This is the turning half of a helicopter's swashplate, 20 a year: it sits on the outside of a 110 x 140 x 16 mm ball bearing, spins at 750 rpm and tilts by up to 8 degrees. Taking the bearing's middle plane as datum, two pitch-link balls lie in that plane, opposite each other at 92 mm radius with their bores radial, and a driving link's ball lies at 94 mm radius, 45 degrees round, with its bore tangential; each is held by an M6 screw and needs a seat 8.5 mm from its centre. Each pitch link pulls or pushes with about 330 N, a 2 mm retaining plate closes the top on six M4 screws at 75.5 mm radius, and the fixed half's arms begin 17 mm below the datum.

It spins and is moved by servos, so it should be light, yet it holds threads that are loaded every turn. That points to 7075.

The ring is turned from plate, with a bore 0.025 mm under the bearing's size. Below the bearing a lip 3 mm thick reaches in 4 mm and carries the outer race; the retaining plate holds it from above. The wall is 11 mm, which puts the M4 screws in its middle. The ring ends 11 mm below the datum, 6 mm clear of the fixed arms.

Lugs for the three balls are milled afterwards, with 5.5 mm inside corners. The link balls lie in the bearing's plane, so their screws sit near mid-height. Their threads run through to the bearing seat, but a 25 mm screw stops 1.5 mm short of the race.

The part in build123d (millimetres):

```python
"""Swash ring."""

import math
from collections import namedtuple
from build123d import *

LINK_R = 92  # pitch links from the mast line
BALL_W = 9
SPACER_L = 4
BALL_OFF = BALL_W / 2 + SPACER_L
SWASH_Z = 1105
SWASH_BEARING, SWASH_RING_R, RETAINER_T = (110, 140, 16), 81, 2  # 61822
DRIVER_AZIMUTH = 45
DRIVER_BALL = (94, SWASH_Z)
PITCH = {3: 0.5, 4: 0.7, 5: 0.8, 6: 1, 8: 1.25, 10: 1.5, 12: 1, 16: 1.5}  # M12 and M16 are fine threads
LIGHT_PRESS = 0.025
Y = Vector(0, 1, 0)
Z = Vector(0, 0, 1)
SHARP = "sharp"


def polar(r, angle, z=0):
    return Vector(r * math.cos(math.radians(angle)), r * math.sin(math.radians(angle)), z)


def outline(corners):
    """A polygon; a third number at a corner rounds it to that radius."""
    with BuildSketch() as sketch:
        Polygon(*[corner[:2] for corner in corners], align=None)
        for corner in corners:
            if len(corner) > 2:
                fillet(sketch.vertices().sort_by_distance((*corner[:2], 0))[0], corner[2])
    face = sketch.face()
    return face if face.normal_at().Z > 0 else -face


def turning(corners, edge=0.5):
    """Half the section of a turned piece, (radius, z), with its square outside corners chamfered; SHARP after a corner leaves it."""
    points = [Vector(*corner[:2]) for corner in corners]
    sense = sum(a.cross(b).Z for a, b in zip(points, points[1:] + points[:1]))
    broken = []
    for a, b, c, corner in zip(points[-1:] + points, points, points[1:] + points[:1], corners):
        size = 0 if SHARP in corner else min(edge, (a - b).length / 2.5, (c - b).length / 2.5)
        if size and b.X and (b - a).cross(c - b).Z * sense > 0 and abs((b - a).dot(c - b)) < 1e-6:
            broken += [b + (a - b).normalized() * size, b + (c - b).normalized() * size]
        else:
            broken.append(b)
    return Plane.XZ * outline([(p.X, p.Y) for p in broken])


def blend_corners(face, radius):
    """The face with its inside corners rounded, as an end mill leaves them."""
    inside = [v for v in face.outer_wire().vertices() if sum(face.is_inside(Vector(v) + polar(0.5, a)) for a in range(5, 360, 10)) > 20]
    return face.fillet_2d(radius, inside)


Bore = namedtuple("Bore", "at along d depth kind sink left", defaults=("drill", 0, False))


def bolt_circle(count, r, z, along, *size, start=0):
    return [Bore(polar(r, start + 360 * k / count, z), along, *size) for k in range(count)]


def radial(count, r, z, *size, start=0):
    return [Bore(polar(r, start + 360 * k / count, z), -polar(1, start + 360 * k / count), *size) for k in range(count)]


def mating(holes, through, *size):
    """The holes of the next piece, which begins `through` further along these."""
    return [Bore(Vector(hole.at) + hole.along * through, hole.along, *size) for hole in holes]


def carried(place, holes):
    return [hole._replace(at=(place * Pos(hole.at)).position, along=heading(place, hole.along)) for hole in holes]


def heading(place, along):
    return (place * Pos(along)).position - place.position


def drilled(holes):
    """What the holes take out. Threads stand at their major diameter; the tap drill goes three pitches further."""
    tools = []
    for hole in holes:
        r, end = hole.d / 2, hole.depth
        side = [(hole.sink / 2, -0.5), (hole.sink / 2, 0), (r, hole.sink / 2 - r)] if hole.sink else [(r, -0.5)]
        side.append((r, end))
        if hole.kind == "tap":
            r, end = r - PITCH[hole.d] / 2, end + 3 * PITCH[hole.d]
            side += [(r, hole.depth), (r, end)]
        point = 0.6 * r * (hole.kind in ("tap", "blind"))
        tools.append(Plane(hole.at, z_dir=hole.along) * Solid.revolve(turning([(0, -0.5), *side, (0, end + point)], 0), 360, Axis.Z))
    return tools


RETAINER_HOLES = bolt_circle(6, 75.5, SWASH_BEARING[2] / 2 + RETAINER_T, -Z, 4.5, RETAINER_T, start=15)
RING_BALL_HOLES = radial(2, LINK_R - BALL_OFF, 0, 6, 14, "tap through", start=90)
RING_HOLES = [*mating(RETAINER_HOLES, RETAINER_T, 4, 10, "tap"), *RING_BALL_HOLES, *carried(Rot(0, 0, DRIVER_AZIMUTH), [Bore((DRIVER_BALL[0], -BALL_OFF, 0), -Y, 6, 14, "tap through")])]


def ball_lug(reach):
    return outline([(0, -BALL_OFF), (reach + 8, -BALL_OFF, 2), (reach + 8, -BALL_OFF - 14, 2), (0, -BALL_OFF - 14)])


def swash_ring_section():
    seat, top = (SWASH_BEARING[1] - LIGHT_PRESS) / 2, SWASH_BEARING[2] / 2
    return turning([(seat, top), (106, top), (106, -top - 3), (seat - 4, -top - 3), (seat - 4, -top), (seat, -top)])


half = [tuple(polar(SWASH_RING_R - 0.2, 65))[:2], (12, LINK_R - BALL_OFF), (-12, LINK_R - BALL_OFF), tuple(polar(SWASH_RING_R - 0.2, 115))[:2]]
plan = Circle(SWASH_RING_R) + outline(half + [(-x, -y) for x, y in half]) + Rot(0, 0, DRIVER_AZIMUTH) * ball_lug(DRIVER_BALL[0])
with BuildPart() as ring:
    revolve(swash_ring_section(), axis=Axis.Z)
    extrude(blend_corners(plan.face(), 5.5), SWASH_BEARING[2], both=True, mode=Mode.INTERSECT)
    add(drilled(RING_HOLES), mode=Mode.SUBTRACT)

result = ring.part
```
